- Backs the leather cup of a small air pump and carries the spring that softens the end of the outward stroke.
- Datum: a shoulder on the pump rod, measuring down. Above it the rod is 5 mm across; below, 4 mm and threaded M4 for 18.5 mm.
- Bore it runs in: 16.6 mm, without touching.
- The leather cup, 1.5 mm thick, lies against its underside and is clamped by an M4 washer (0.8 mm) and a 5 mm high nut.
- The spring, 8 mm outside and 6.4 mm inside, sits round the rod on its upper side. It is 10 mm long at rest, when its upper end is 3 mm above the shoulder.
- A 9 mm sleeve, with a 5.2 mm hole at its lower end, presses the spring down and must stop level with the shoulder.
- Push: 100 N. Surroundings: oil, air, some paraffin vapour.
- 20,000 a year.

Two jobs at two diameters suggest a disc with a hub, turned from C360 brass bar.

The spring's rest length fixes the hub: 10 mm less the 3 mm above the shoulder puts its seat 7 mm down. A hub 7 mm long and 6 mm across centres the spring with 0.2 mm a side. Its top lies at the rod's shoulder, so it is also the stop for the sleeve, and the spring is never pressed shorter than 7 mm.

The disc is 16.2 mm across, which leaves 0.2 mm a side to the bore: it supports nearly all of the leather without scraping. At 3 mm thick, it lets hub, disc, leather, washer and nut take about 17 mm of the 18.5 mm tail.

A 4.1 mm bore slips over the M4 thread and leaves 6.4 mm² on the shoulder. A push of 100 N makes 16 MPa there, low for brass. The disc's edges are chamfered 0.4 mm so that they don't cut the leather.

The part in FreeCAD (millimetres):

```python
"""Piston carrier; z runs up from the disc's underside, 10 mm below the rod's shoulder."""

import FreeCAD as App
import Part
from FreeCAD import Vector

BREAK = 0.4  # chamfer on turned edges
BORE = 16.6
CARRIER_D, CARRIER_T, CARRIER_HUB_D, CARRIER_HUB, CARRIER_BORE = BORE - 0.4, 3, 6, 7, 4.1

disc = Part.makeCylinder(CARRIER_D / 2, CARRIER_T)
rims = [e for e in disc.Edges if isinstance(e.Curve, Part.Circle)]
disc = disc.makeChamfer(BREAK, rims)

hub = Part.makeCylinder(CARRIER_HUB_D / 2, CARRIER_T + CARRIER_HUB)
bore = Part.makeCylinder(CARRIER_BORE / 2, CARRIER_T + CARRIER_HUB)

result = disc.fuse(hub).cut(bore).removeSplitter()
Part.show(result)
```
